- Hood over the electronics in a spraying drone's nose. It sheds spray and sun, and lifts off upward.
- Datum: craft centre at ground level; x toward the nose, z up.
- Arm roots pass through it: 56 mm wide, flat top at z 720 with 20 mm corners, axes through (348, ±261), 37.5° from y.
- Brackets with M4 nuts at about (406, ±144, 714). Their faces look outward along the arms and lean back 3°.
- Two antennas, 21 mm across, at (342, ±143), tops at z 825.
- Leads reach z 786 as far out as y ±80 and z 780 as far out as y ±112.
- A radar looks forward through the hood.
- A tank begins at x 262.
- Load: wind and handling only.
- 200 a year; no matched moulds for parts this large.

With no matched mould, a sheet drawn over a one-sided tool is the way to a hood about 490 mm wide. ASA stands years of sun and lets the radar through, which metal would not. The wall is 2 mm.

Forming asks for draft and round edges. The sides lean 3°, which also lays them flat on the brackets. Two horns cover the antennas and taper by 12°; their tops at z 832 leave 5 mm inside. They are the deepest draw, so their wall should be measured on the first sheets.

The roof peaks at z 808 over the leads and falls to the sides, so liquid runs off. The hood is open below, from z 636, and behind, from x 268, where it stops short of the tank.

A router then cuts the slots for the arm roots, with 0.6 mm of play and open at the bottom so the hood lifts off, and two 4.5 mm screw holes.

The model, in CadQuery:

```python
"""Nose cover."""

import math
import cadquery as cq

ARM_ANGLE = 37.5  # from the cross axis
HINGE_X, HINGE_Y, ARM_Z = 348, 261, 692
CORNERS = [(-1, -1), (-1, 1), (1, 1), (1, -1)]
SLEEVE_D = 56
DECK_LO, DECK_HI = 655, 720
BEAM_H = DECK_HI - DECK_LO
ROOT_CORNER = 20
ROOT_TOP = DECK_HI - ARM_Z
COVER_WALL, COVER_DRAFT, COVER_RIM, COVER_TOOL_Z, COVER_HALF, FACET_S = 2, 3, 636, 621, 244, -51
NOSE = dict(tip=472, corner=115, edge=268, roof=[(0, 808), (70, 803), (104, 793), (126, 778), (260, 733)])
HORN_X, HORN_Y, HORN_TOP, HORN_TIP_D, HORN_TAPER = 342, 143, 832, 32, 12
SLOT_PLAY = 0.6
COVER_SCREW_T = 117
COVER_SCREW_Z = 714
CLEAR = {3: 3.4, 4: 4.5, 5: 5.5, 6: 6.6, 8: 9}
SIDES = (-1, 1)


def sin(a):
    return math.sin(math.radians(a))


def cos(a):
    return math.cos(math.radians(a))


def tan(a):
    return math.tan(math.radians(a))


def border(faces):
    """The edges round a patch of faces."""
    return [e for f in faces for e in f.Edges() if sum(e.isSame(k) for g in faces for k in g.Edges()) == 1]


def across_arm(y, s):
    """Where the line square to that arm at s crosses y."""
    return (HINGE_X + (s - (y - HINGE_Y) * cos(ARM_ANGLE)) / sin(ARM_ANGLE), y)


def both_sides(half):
    return [*half, *[(x, -y) for x, y in half[::-1] if y]]


HEADINGS = [math.degrees(math.atan2(sy * cos(ARM_ANGLE), sx * sin(ARM_ANGLE))) for sx, sy in CORNERS]
ARMS = [
    cq.Location((sx * HINGE_X, sy * HINGE_Y, ARM_Z), (0, 0, 1), heading)
    for (sx, sy), heading in zip(CORNERS, HEADINGS)
]
INBOARD = [-sx * sy for sx, sy in CORNERS]


def facet_s(z):
    """Where a cover's slanted face crosses its arm, at height z."""
    return FACET_S - (z - COVER_TOOL_Z) * tan(COVER_DRAFT)


def root_outline(play):
    height = BEAM_H + 40
    return (
        cq.Sketch()
        .push([(0, ROOT_TOP + play - height / 2)])
        .rect(SLEEVE_D + 2 * play, height)
        .reset()
        .vertices(">Y")
        .fillet(ROOT_CORNER + play)
    )


def hood(inset):
    """A cover's closed body, pointing to +x, that far inside its skin."""
    corner = across_arm(NOSE["corner"], FACET_S)
    plan = (
        cq.Workplane("XY", origin=(0, 0, COVER_TOOL_Z))
        .polyline(both_sides([corner, across_arm(COVER_HALF, FACET_S), (NOSE["edge"] - 45, COVER_HALF)]))
        .threePointArc((NOSE["tip"], 0), corner)
        .close()
    )

    arch = [(-y, z) for y, z in NOSE["roof"][:0:-1]] + NOSE["roof"]
    arch += [(arch[-1][0], COVER_TOOL_Z - 20), (arch[0][0], COVER_TOOL_Z - 20)]
    outline = cq.Wire.makePolygon([cq.Vector(0, y, z) for y, z in arch], close=True)
    outline = outline.fillet2D(70, [v for v in outline.Vertices() if abs(v.Y) < 200])
    roof = cq.Workplane("YZ").newObject([outline]).toPending()

    if inset:
        plan = plan.offset2D(-inset, "intersection")
        roof = roof.offset2D(-inset, "intersection")

    body = (
        plan.extrude(200, taper=COVER_DRAFT)
        .edges()
        .filter(lambda e: e.BoundingBox().zlen > 150)
        .fillet(14 - inset)
        .intersect(roof.extrude(500))
    )
    top = [f for f in body.faces().vals() if f.normalAt().z > 0.5]
    body = body.newObject(border(top)).fillet(7 - inset)

    for side in SIDES:
        tip = HORN_TIP_D / 2 - inset / cos(HORN_TAPER) + inset * tan(HORN_TAPER)
        cone = cq.Solid.makeCone(
            tip + 90 * tan(HORN_TAPER), tip, 90, pnt=cq.Vector(HORN_X, side * HORN_Y, HORN_TOP - inset - 90)
        )
        horn = cq.Workplane(obj=cone).faces(">Z").edges().fillet(6 - inset)
        # the seam where the horn meets the roof
        foot = cq.selectors.BoxSelector(
            (HORN_X - 34, side * HORN_Y - 34, HORN_TOP - 84),
            (HORN_X + 34, side * HORN_Y + 34, HORN_TOP - 32),
            boundingbox=True,
        )
        body = body.union(horn).edges(foot).fillet(4 + inset)
    return body


def on_facet(t, z):
    """A place on the outside of a cover's slanted face, in its arm's coordinates."""
    return cq.Location(
        cq.Plane(
            origin=(facet_s(z), t, z - ARM_Z),
            xDir=(0, 1, 0),
            normal=(cos(COVER_DRAFT), 0, sin(COVER_DRAFT)),
        )
    )


COVER_SCREWS = [arm * on_facet(side * COVER_SCREW_T, COVER_SCREW_Z) for arm, side in zip(ARMS, INBOARD)]

shell = hood(0).cut(hood(COVER_WALL))
# trimmed at the rim and at the back edge
shell = shell.intersect(
    cq.Workplane("XY", origin=(NOSE["edge"], 0, COVER_RIM)).box(300, 600, 300, centered=(False, True, False))
)
for arm in ARMS[2:]:
    slot = cq.Workplane(cq.Plane(arm * on_facet(0, ARM_Z))).placeSketch(root_outline(SLOT_PLAY)).extrude(8, both=True)
    shell = shell.cut(slot)
for screw in COVER_SCREWS[2:]:
    shell = shell.cut(cq.Workplane(cq.Plane(screw)).circle(CLEAR[4] / 2).extrude(-2 * COVER_WALL))

result = shell
```
